The drive of a circuit breaker pushes its contact carrier through an 18 mm wide link, held on a 7.9 mm pin between a pair of lugs whose inner faces are 26 mm apart. Measured along and across the carrier from its pivot, the link pin lies 133.5 mm behind and 12.5 above, a 7.9 mm lift pin 103 behind and level, and the crossbar that supports the lug, 16 mm long and 8 high in section, is centred 128.5 behind and 2 below, with a shoulder against the lug's inner face. The link pushes with an estimated 1.6 kN in a fault and may stand 4 mm off the middle; with the contacts open, a 12 mm tube crosses 91 mm behind and 20 above, and 3,000 lugs are needed a year.

With the link 4 mm off the middle, the nearer lug takes 1,600 × 18.5 / 29 = 1,020 N. On a 7.9 mm pin in 3 mm plate that is 1,020 / (7.9 × 3) = 43 MPa, so 3 mm S355 is ample. Laser cutting makes the flat shape without a press tool.

The plate slides over the crossbar through a 16.2 x 8.2 mm slot, meets the shoulder and is welded there. The slot leaves 6.4 mm of steel below the link pin's hole and 5.4 mm behind. Both pin holes are 8 mm, reamed in line with the rest of the carrier after welding.

The top edge slopes from the crest by the link pin down to a low nose round the lift pin. A square corner at the nose would lie about 3 mm from the tube's axis, inside its 6 mm radius; the slope leaves almost 9 mm to the tube's surface. The lug is zinc plated once the carrier is joined.

CAD program (FreeCAD, mm):

```python
"""Lug."""

import math

import FreeCAD as App
import Part
from FreeCAD import Vector

PIN_HOLE = 8
BRAZE_PLAY = 0.2
PLATE_T = 3
CARRIER_L = 142
LUG_TOP = 20.5
LUG_FOOT = -12
LUG_CREST = 128
CROSSBAR_BACK, CROSSBAR_W, CROSSBAR_T, SHOULDER = (136.5, -2), 17, 8, 1
LINK_PIN_AT = (133.5, 12.5)
LIFT_PIN_AT = (103, 0)
LOBE = 9


def less(a, b):
    return (a[0] - b[0], a[1] - b[1])


def outline(corners):
    """A face from corners (u, v, radius)."""
    points = [Vector(0, u, v) for u, v, radius in corners]
    arcs = []
    for i, (u, v, radius) in enumerate(corners):
        corner = points[i]
        back = (points[i - 1] - corner).normalize()
        ahead = (points[(i + 1) % len(points)] - corner).normalize()
        inward = (back + ahead).normalize()
        half = back.getAngle(ahead) / 2
        setback = radius / math.tan(half)
        middle = corner + inward * (radius / math.sin(half) - radius)
        arcs.append((corner + back * setback, middle, corner + ahead * setback))

    edges = []
    for arc, following in zip(arcs, arcs[1:] + arcs[:1]):
        edges.append(Part.Arc(*arc).toShape())
        edges.append(Part.LineSegment(arc[2], following[0]).toShape())
    return Part.Face(Part.Wire(edges))


def plate(corners, holes, slots=(), thickness=PLATE_T):
    """A flat piece across x, with holes (place, diameter) and slots for bars (place, length, height)."""
    part = outline(corners).extrude(Vector(thickness, 0, 0))
    for (u, v), diameter in holes:
        part = part.cut(Part.makeCylinder(diameter / 2, thickness, Vector(0, u, v), Vector(1, 0, 0)))
    for (u, v), length, height in slots:
        length += BRAZE_PLAY
        height += BRAZE_PLAY
        part = part.cut(Part.makeBox(thickness, length, height, Vector(0, u - length / 2, v - height / 2)))
    return part


def crossbar_slot(steps):
    width = CROSSBAR_W - steps * SHOULDER
    return less(CROSSBAR_BACK, (width / 2, 0)), width, CROSSBAR_T


LUG_END = [(CARRIER_L, LUG_FOOT, 1.5), (CARRIER_L, LUG_TOP, 1.5), (LUG_CREST, LUG_TOP, 8)]
LUG_HOLES = [(LINK_PIN_AT, PIN_HOLE), (LIFT_PIN_AT, PIN_HOLE)]

nose = LIFT_PIN_AT[0] - LOBE

result = plate([*LUG_END, (nose, 5, 6), (nose, -LOBE, 6)], LUG_HOLES, [crossbar_slot(1)])
Part.show(result)
```
